- The fitting at which dummy hydraulic hoses meet a toy excavator's cylinder.
- Sits on a round peg, 2.6 mm thick, that stands out from the cylinder. The peg's tip is 15.5 mm from the cylinder's axis; a bracket round its foot ends at 10.9 mm.
- Hoses: soft, 2.8 mm thick, running along the cylinder. They end 4.5 mm behind the peg's centre, with their own centres 14 mm from the cylinder's axis.
- Two of the cylinders have a pair of hoses, 2.6 mm either side of the peg's centre line; the other two have a single hose on that line. The same block serves all four.
- Cemented. 240,000 a year.

The pair of hoses sets the width. Together they span 8 mm, and a block 10 mm wide frames them with 1 mm on each side. A single hose meets the middle of the same face, so one block does for all cylinders.

It is 3 mm thick and sits flush with the peg's tip, from 12.5 to 15.5 mm. That covers the 2.8 mm hoses and stays 1.6 mm clear of the bracket. Along the cylinder it measures 9 mm, which puts its rear face just where the hoses end.

The 2.7 mm hole goes right through: the peg fills it, and cement takes up the 0.1 mm. Black ABS suits the cement and looks like a steel fitting beside the hoses. At 3 mm the block can stay solid, and a plain two-part injection mould makes it.

The model, in CadQuery:

```python
"""Hose block.

The origin lies on the peg's centre line, 12.5 mm from the cylinder's axis.
x runs across the cylinder, y along it and away from the hoses, and z outward to the peg's tip.
"""

import cadquery as cq

DRAFT = 1.0
GLUE_GAP = 0.1
PEG = 2.6

block = (
    cq.Workplane("XY")
    .placeSketch(cq.Sketch().rect(10, 9).vertices().fillet(1))
    .extrude(3, taper=DRAFT)
    .faces(">Z")
    .workplane(origin=(0, 0, 3))
    .hole(PEG + GLUE_GAP)
)

result = block
```
